- Holds the two bearings of a short bevel-gear shaft in a robot's wrist. It is used in two places; in one, its outside is also a journal on which the wrist bends.
- Datum: the bevel gears' apex, distances along the shaft.
- Housing: 60 mm bore from 42 to 64 mm, with a chamfered mouth and four M5 threads on a 72 mm circle. The joint must hold grease.
- Shaft bearings: two of 15 x 35 x 11, from 46 to 57 and from 97 to 108 mm. Gear side load: 2.8 kN at peak, 24 mm from the apex.
- Journal: a ball bearing of 60 mm bore at 90 to 108 mm, and a lip seal at 82 to 89. Load up to 5.5 kN, at 25 rpm.
- The part that bends starts at 79 mm. In the other place there is an 84 mm recess round the sleeve.
- 800 a year.

One turned piece does both jobs, so the shaft's bearings and the journal share an axis. The pilot is 59.96 mm and 18 long. The 82 mm flange fits the 84 mm recess. At 7 mm thick, with 5 mm screw heads, it ends at 76, 3 mm short of the moving part.

Inside, two 35 mm seats are separated by a 30 mm bore, whose ends locate the outer rings. An O-ring groove at 56 mm seals the pilot, well past the housing's chamfer.

The journal load acts 35 mm from the flange's seat: 5.5 kN gives 190 N m, about 10 MPa in a 60 x 30 tube. C45 is ample. The journal is ground but not hardened, since the lip sees only 0.08 m/s at 25 rpm. The two ends are turned in separate chuckings, so their run-out to each other must be checked.

The model, in build123d:

```python
"""Cross sleeve. Holds a cross shaft's bearings; in one of its two places, its outside is also a journal of the bend axis."""

import math
from collections import namedtuple
from build123d import *

Holes = namedtuple("Holes", "plane spots d depth kind sink", defaults=("drill", None))
Round = namedtuple("Round", "start outside inside", defaults=((),))  # a turned piece: (d, z where that diameter ends)
Bearing = namedtuple("Bearing", "bore d w")
Ring = namedtuple("Ring", "pcd count screw")


def up(z, x=0, y=0):
    return Plane((x, y, z), (1, 0, 0), (0, 0, 1))


def polar(r, angle, about=(0, 0)):
    return about[0] + r * math.cos(math.radians(angle)), about[1] + r * math.sin(math.radians(angle))


def circle(ring):
    """The places of a ring of screws, which straddle the x axis."""
    return [polar(ring.pcd / 2, (k + 0.5) * 360 / ring.count) for k in range(ring.count)]


def cleared(plane, ring, depth, sink=None):
    return Holes(plane, circle(ring), CLEARANCE[ring.screw], depth, "drill", sink)


PITCH = {2: 0.4, 3: 0.5, 4: 0.7, 5: 0.8, 6: 1, 8: 1.25, 10: 1.5, 12: 1.75, 16: 2, 20: 2.5, 24: 3, 9.7: 0.907, 13.2: 1.337}  # the last: G1/8, G1/4
CLEARANCE = {3: 3.4, 4: 4.5, 5: 5.5, 6: 6.6, 8: 9, 10: 11, 12: 13.5, 16: 17.5, 20: 22}
PLAY = 0.04  # off a shaft or pilot that slides in
SEATED = 0.02
LEAD_IN = 0.5
PORT_THREAD_L = 11
BALL_6202 = Bearing(15, 35, 11)
BALL_6012 = Bearing(60, 95, 18)
O_RING_GROOVE = (1.6, 2.8)
SLEEVE_SEAT_Y = -64
CROSS_RING = Ring(72, 4, 5)
MITRE_SEAT = 46
CROSS_SLEEVE = Round(MITRE_SEAT, [(60 - PLAY, -SLEEVE_SEAT_Y), (82, 71), (BALL_6012.bore, 108)],
                     [(BALL_6202.d - SEATED, 57), (30, 97), (BALL_6202.d - SEATED, 108)])
CROSS_SEAL = (60, 56)  # pilot, and the height of its O-ring
CROSS_SLEEVE_HOLES = cleared(up(71), CROSS_RING, 7)


def outline(plane, corners):
    """A polygon on a plane; a third number rounds that corner."""
    with BuildSketch(plane) as sketch:
        Polygon(*[c[:2] for c in corners], align=None)
        for u, v, r in (c for c in corners if len(c) == 3):
            fillet(sketch.vertices().sort_by_distance((u, v, 0))[0], r)
    return sketch.sketch


def turned(profile, plane=Plane.XY, mode=Mode.ADD):
    """Revolves (r, z) corners about the plane's normal."""
    revolve(outline(Plane(plane.origin, plane.x_dir, -plane.y_dir), profile), Axis(plane.origin, plane.z_dir), mode=mode)


def sleeve(d, bore, start, end, plane=Plane.XY, mode=Mode.ADD):
    turned([(bore / 2, start), (d / 2, start), (d / 2, end), (bore / 2, end)], plane, mode)


def stepped(start, steps, side=1):
    """The (r, z) line of a stepped outside (side 1) or bore (side -1), with a lead-in on every free edge."""
    line, radii = [], [d / 2 for d, _ in steps]
    for k, (r, (_, end)) in enumerate(zip(radii, steps)):
        before, after = (LEAD_IN if not 0 <= n < len(steps) or side * (r - radii[n]) > LEAD_IN else 0 for n in (k - 1, k + 1))
        line += [(r - side * before, start), (r, start + before)] if before else [(r, start)]
        line += [(r, end - after), (r - side * after, end)] if after else [(r, end)]
        start = end
    return line


def lines_of(size, spur=None):
    """Outside and inside line of a turned piece, both from its start to its end; a rim for teeth keeps its corners."""
    inside = stepped(size.start, size.inside, -1) if size.inside else [(0, size.start), (0, size.outside[-1][1])]
    tip = spur.module * (spur.teeth / 2 + 1) if spur else 0
    return [(tip if r == tip - LEAD_IN else r, z) for r, z in stepped(size.start, size.outside)], inside


def turn_blank(outside, inside):
    turned(outside + inside[::-1])


def pilot_drill(holes):
    """Diameter and depth of the drill that goes before a tap or reamer."""
    if "ream" in holes.kind:
        return round(holes.d) - (0.2 if holes.d <= 13 else 0.5), holes.depth + 2
    return round(holes.d - PITCH[holes.d] + 0.01, 1), holes.depth + 2 * PITCH[holes.d]


def drill(*patterns):
    cuts = []
    for holes in patterns:
        r, depth = holes.d / 2, holes.depth
        line = [(0, 0), (holes.sink[0] / 2, 0), (holes.sink[0] / 2, -holes.sink[1]), (r, -holes.sink[1])] if holes.sink else [(0, 0), (r, 0)]
        line += [(r, -PORT_THREAD_L if holes.kind == "tap port" else -depth)]
        if holes.kind in ("tap", "tap port", "ream"):
            d, depth = pilot_drill(holes)
            line += [(d / 2, line[-1][1]), (d / 2, -depth)]
            depth += d / 2 / math.tan(math.radians(70))
        with BuildPart(mode=Mode.PRIVATE) as hole:
            turned(line + [(0, -depth)])
        cuts += [holes.plane.location * Pos(*spot) * hole.part for spot in holes.spots]
    if cuts:
        add(cuts, mode=Mode.SUBTRACT)


def o_ring_groove(pilot_d, z):
    sleeve(pilot_d + 1, pilot_d - 2 * O_RING_GROOVE[0], z - O_RING_GROOVE[1] / 2, z + O_RING_GROOVE[1] / 2, mode=Mode.SUBTRACT)


with BuildPart() as piece:
    turn_blank(*lines_of(CROSS_SLEEVE))
    o_ring_groove(*CROSS_SEAL)
    drill(CROSS_SLEEVE_HOLES)

result = piece.part
```
